Between the swinging lever and the straight-running push rod of a hand pump, this piece passes about 30 N of push and 17 N of pull up to 2,000 times a day without grease, and 232 N of push under a hard grip; it is boiled for cleaning. The rod ends in a head 6.8 mm wide with a round back of 3.5 mm radius, and from it trunnions 4.5 mm thick reach 14.4 mm across; measured from their axis at rest, they slide 3.5 mm down along the lever while the lever turns 19.7°. The lever offers a room 22 mm wide, from 6 mm in front of that axis to 7 mm behind it, and from 4 mm above to 7 mm below; its back corners are rounded, and two lips of the lever can be heat staked 1.6 mm over the front of the piece, and ledges of the lever can hold it above and below. The rod is acetal; yearly need is 100,000.

The rod is captive both ways, turns and slides, so I choose a block with a T-slot running along the lever. Acetal moulds well, but plain acetal rubbing dry on the acetal rod squeaks and wears fast, so the block must be moulded in acetal with about 20% PTFE. The tool parts across the middle of the slot, which opens slightly toward both ends for draft.

The block is 8.8 mm high. With 3.5 mm of slide and 4.5 mm trunnions, 8.0 mm are used, so with the block's middle 1.7 mm below the axis at rest the trunnions stay inside at both ends of travel. The slot is 15.6 mm wide for the 14.4 mm span, and its mouth is 7.4 mm wide for the head.

Fore and aft there is 0.3 mm of play. The slot's floor is stepped so that trunnions and round head meet it together, which spreads the push over the whole width. The return pull is small; two front walls 2.1 mm thick take it. The outside narrows toward the back, where the corners are chamfered, so that it enters the lever easily and clears the rounded corners of the room. The lever's lips, staked over its front, hold it against the pull; the lever's ledges, close above and below it, keep its middle at 1.7 mm below the axis.

The part in build123d (millimetres):

```python
"""Rod seat. A T-slot in which the rod's trunnions swivel and slide; pushed, the rod's round head bears on its floor as well.

The origin is at the middle of the block's height, 1.7 mm below the trunnions' axis at rest; x runs to the back, z up along the lever."""

from math import radians, tan
from build123d import *

ROD_X = 89
HINGE_X = 141.5
DRAFT = tan(radians(0.6))
ROD_L = 75.5
HEAD_W = 6.8
TRUNNION_D = 4.5
SLOT_PLAY = 0.3
SEAT_FRONT = 18.6
SEAT_BACK = 28.6
SEAT_W = 19.2
SEAT_H = 8.8
SEAT_WALL = 1.8
ARM_X = ROD_X + ROD_L - HINGE_X

front, back = SEAT_FRONT - ARM_X, SEAT_BACK - ARM_X
wide, narrow = SEAT_W / 2, SEAT_W / 2 - DRAFT * (back - front)
with BuildPart() as seat:
    with BuildSketch() as outline:
        Polygon((front, -wide), (back, -narrow), (back, narrow), (front, wide), align=None)
        chamfer(outline.vertices().group_by(Axis.X)[-1], 1.5)
    extrude(amount=SEAT_H / 2, both=True, taper=0.6)
    with BuildSketch():
        with Locations((SLOT_PLAY / 2, 0)):  # at rest the spring draws the slot's front wall against the trunnions
            Rectangle(TRUNNION_D + SLOT_PLAY, SEAT_W - 2 * SEAT_WALL)
        with Locations((back - SEAT_WALL, 0)):
            Rectangle(back - front, HEAD_W + 0.6, align=(Align.MAX, Align.CENTER))
    extrude(amount=SEAT_H / 2, both=True, taper=-0.6, mode=Mode.SUBTRACT)

result = seat.part
```
